Job: support the free end of a gearmotor's shaft, so that a belt does not bend it. The belt tilts a robot's wrist.

Origin on the shaft's axis, z = 0 on the outer face of a 6 mm plate, x toward the driven pulley. The gearbox sits behind the plate. Its shaft is Ø6 and ends at z 19.5. The pinion reaches z 13, and the belt on it has an outer radius of 8.5 mm, leaving toward +x and widening slightly.

Two of the gearbox's M3 threads are free for this part, on Ø28 at 135° and 225°. They begin 6 mm behind z = 0. The other two, at 45° and 315°, take pan head screws that hold the motor to the plate: their Ø7 washers lie on z = 0, their heads rise to z 2.9, and they slide with the motor. The motor slides 3 mm along x to tension the belt, and the part must slide with it. A cover closes the space at z 22.7.

Peak belt pull is 250 N, centred at z 8. We build 100 a year.

Left free, the shaft would carry 250 N at 14 mm from the gearbox's face: 3.5 N m, or 165 MPa in a 6 mm shaft. With a bearing at its end, roughly 250 × 14 / 23 = 150 N goes into the bridge instead.

The bridge is milled from 6061-T6 as a low arch, 19.5 mm high. A tunnel 19.6 mm wide, open toward the driven pulley, gives the belt about 1 mm on each side. The 6 mm roof is bored for a 686 ball bearing, 6 × 13 × 5.

Both screws pass through bridge and plate into the gearbox, so motor and bridge slide together. They lie behind the shaft, and the belt pulls forward. The side walls therefore run on to 5 mm ahead of the shaft, which gives the bridge a footing 15 mm in front of the screws. The screw heads sit in deep counterbores, clear of the cover.

CAD program (FreeCAD, mm):

```python
"""Pitch bridge, drawn in the forearm's frame: the shaft's axis is at x = 172.24, y = 0, and the plate's outer face at z = 35. The axes point as in the brief."""

import math
import FreeCAD as App
import Part
from FreeCAD import Vector

FOREARM = 295
BOND = 0.02  # goes on the bore for a ball bearing, G7: its outer ring slides in on retaining compound and keeps its play
LEAD_IN = 0.5
CLEARANCE = {2: 2.4, 2.5: 2.9, 3: 3.4, 4: 4.5, 5: 5.5, 6: 6.6}
COUNTERBORE = {2: 4.4, 2.5: 5.2, 3: 6.2, 4: 7.6, 5: 9.5, 6: 11}


def polar(r, angle, centre=(0, 0)):
    return centre[0] + r * math.cos(math.radians(angle)), centre[1] + r * math.sin(math.radians(angle))


def ring(d, count, start=0, centre=(0, 0)):
    return [polar(d / 2, start + 360 * k / count, centre) for k in range(count)]


def belt_stage(**sizes):
    """A timing belt stage, with the pitch radii and the distance of axes that its belt gives."""
    pitch, teeth = sizes["pitch"], sizes["teeth"]
    r, big_r = (n * pitch / (2 * math.pi) for n in (sizes["small"], sizes["big"]))
    centres = teeth * pitch / 2
    for _ in range(60):
        lean = math.asin((big_r - r) / centres)
        centres += (teeth * pitch - 2 * centres * math.cos(lean) - r * (math.pi - 2 * lean) - big_r * (math.pi + 2 * lean)) / 2
    return dict(sizes, r=r, big_r=big_r, centres=round(centres, 2), lean=lean)


WRIST_DRIVE = dict(name="Wrist", side=35, stack=28, brake=0, gear_d=36, gear_length=31, ratio=27, pilot=22, screw=3, circle=28, shaft=6, reach=25.5, key=0, flat_end=18, rear=26,
                   bought="NEMA 14 stepper motor 0.12 N m 1 A with planetary gearbox 27:1", grams=(95, 35, 95, 30))
GT3 = dict(form="3GT", made="neoprene with glass cords", pitch=3, land=0.38, back=0.89, depth=1.14)  # working pull 20 N a mm of width
J5_BELT = belt_stage(**GT3, teeth=106, small=16, big=32, width=9)  # 180 N at rated torque
BALL = {686: (6, 13, 5), 688: (8, 16, 5), 6802: (15, 24, 5), 6804: (20, 32, 7), 6805: (25, 37, 7), 6901: (12, 24, 6), 6903: (17, 30, 7)}
FORK_IN = 29
FORK_OUT = 35
J5_MOTOR = FOREARM - J5_BELT["centres"]
J5_BRIDGE = dict(seat=48, roof=48.5, inside=9.8)


def band(circles):
    """The face inside a band drawn anticlockwise round circles (u, v, radius)."""
    angles = []
    for (u, v, r), (u2, v2, r2) in zip(circles, circles[1:] + circles[:1]):
        angles.append(math.degrees(math.atan2(v2 - v, u2 - u) - math.acos((r - r2) / math.hypot(u2 - u, v2 - v))))
    edges = []
    for k, (u, v, r) in enumerate(circles):
        before, out = angles[k - 1], angles[k]
        middle = before + (out - before) % 360 / 2
        start, through, end = (Vector(*polar(r, a, (u, v)), 0) for a in (before, middle, out))
        u2, v2, r2 = circles[(k + 1) % len(circles)]
        following = Vector(*polar(r2, out, (u2, v2)), 0)
        edges += [Part.Arc(start, through, end).toShape(), Part.LineSegment(end, following).toShape()]
    return Part.Face(Part.Wire(edges))


def slot(start, end, width):
    return band([(*start, width / 2), (*end, width / 2)])


def prism(face, start, end):
    """Extrudes a face along z."""
    return face.translated(Vector(0, 0, start)).extrude(Vector(0, 0, end - start))


def rod(d, start, end, at=(0, 0)):
    return Part.makeCylinder(d / 2, end - start, Vector(*at, start))


J5_MOTOR_SCREWS = ring(WRIST_DRIVE["circle"], 4, 135, (J5_MOTOR, 0))  # the first two also hold the bridge

b, (upper, lower) = J5_BRIDGE, J5_MOTOR_SCREWS[:2]
top = FORK_IN + WRIST_DRIVE["reach"]
bridge = prism(band([(J5_MOTOR, 0, 9), (J5_MOTOR + 2, 12, 3), (*upper, 5), (*lower, 5), (J5_MOTOR + 2, -12, 3)]), FORK_OUT, top)
bridge = bridge.cut(prism(slot((J5_MOTOR, 0), (FOREARM, 0), 2 * b["inside"]), FORK_OUT, b["roof"]))

bore = BALL[686][1] + BOND
bridge = bridge.cut(rod(bore, top - BALL[686][2], top, (J5_MOTOR, 0)))
bridge = bridge.cut(Part.makeCone(bore / 2, bore / 2 + LEAD_IN, LEAD_IN, Vector(J5_MOTOR, 0, top - LEAD_IN)))
bridge = bridge.cut(rod(11, b["roof"], top, (J5_MOTOR, 0)))

for screw in (upper, lower):
    bridge = bridge.cut(rod(COUNTERBORE[3], b["seat"], top, screw))
    bridge = bridge.cut(rod(CLEARANCE[3], FORK_OUT, top, screw))

result = bridge.removeSplitter()
Part.show(result)
```
